- Job: close the motor room from below in a tethered sewer crawler, and open it again for service.
- Seat: a recess in the body's aluminium underside, 74 × 311, corner radius 9, 4 deep. In its middle is the room's opening, 48 × 296, corner radius 8.5. Beside the opening the seat has eight blind M3 threads, for screws that enter 6 mm: 31.8 to either side of the middle, and 22 and 122 ahead of it and behind it.
- Below: a steel cross plate lies flat against the body's underside, so nothing may stand out of the recess.
- Above: screw heads in the room end 1 mm above the recess's seat.
- Load: 1.5 bar of gas from inside; the joint must stay tight.
- Surroundings: sewage, silt and stones.
- Quantity: 100 a year.

With the recess 4 mm deep and screw heads 1 mm above the seat, there is no room for ribs. Stiffness has to come from the material.

The gas pushes with 0.15 × 53 × 301 = 2.4 kN, or 300 N on each of eight M3 screws. The longest gap between screws is 100 mm. Taken as a simple beam, half the plate's width sags 0.14 mm there in steel. Aluminium of the same thickness would sag 0.38 mm, most of the 0.5 mm by which the cord is squeezed. So it is 304, which also stands the stones.

The outline is cut by laser with 0.2 mm of play all round. The plate is then faced, and a groove 2.7 wide and 1.5 deep is milled for a 2 mm cord round the opening. The screws are countersunk, so the underside stays flush, and they stand outside the cord, so they need no seals.

A plain cover would have nothing by which to get it out: it lies flush, and silt will pack the 0.2 mm round it. So it has two M4 threads right through, in opposite corners, 32 across and 138 along from the middle. Screws turned into them from below press on the seat, outside the cord, and push the cover out. In service the threads are packed with grease, to keep the silt out.

The part in CadQuery (millimetres):

```python
"""Bottom cover."""

import cadquery as cq


def corners(x, y):
    return [(x, y), (-x, y), (-x, -y), (x, -y)]


CLEAR = {2: 2.4, 2.5: 2.9, 3: 3.4, 4: 4.5, 5: 5.5, 6: 6.6, 8: 9}
SUNK_HEAD = 2.24  # ISO 10642: head over thread
CORD_W = 2.7
CORD_DEEP = 1.5
CORD_OFF = 2.6
ROOM_X = 24
ROOM_Y = 148
ROOM_R = 8.5
HATCH_X, HATCH_Y, HATCH_R, HATCH_T = 37, 155.5, 9, 4  # the bottom cover
HATCH_SCREWS = corners(31.8, 22) + corners(31.8, 122)
JACK_D, JACKS = 4, corners(32, 138)[::2]  # screws in these threads press on the seat and push the cover out


def oblong(x, y, radius, height, grow=0):
    """A rectangular plate with round corners; grow moves its outline outward."""
    return (
        cq.Workplane("XY")
        .box(2 * (x + grow), 2 * (y + grow), height, centered=(True, True, False))
        .edges("|Z")
        .fillet(radius + grow)
    )


def band(off, width, depth):
    """A seal's groove, whose middle lies 'off' outside the room's opening, as a solid to cut away."""
    outer = oblong(ROOM_X, ROOM_Y, ROOM_R, depth, off + width / 2)
    inner = oblong(ROOM_X, ROOM_Y, ROOM_R, depth, off - width / 2)
    return outer.cut(inner)


cover = oblong(HATCH_X, HATCH_Y, HATCH_R, HATCH_T, -0.2)
cover = cover.cut(band(CORD_OFF, CORD_W, CORD_DEEP).translate((0, 0, HATCH_T - CORD_DEEP)))

# clearance holes and countersinks for ISO 10642 screws, from below
cover = (
    cover.faces("<Z")
    .workplane(origin=(0, 0, 0))
    .pushPoints(HATCH_SCREWS)
    .cskHole(CLEAR[3], SUNK_HEAD * 3, 90)
)

cover = (
    cover.faces(">Z")
    .workplane(origin=(0, 0, HATCH_T))
    .pushPoints(JACKS)
    .hole(JACK_D)  # M4, right through
)

result = cover
```
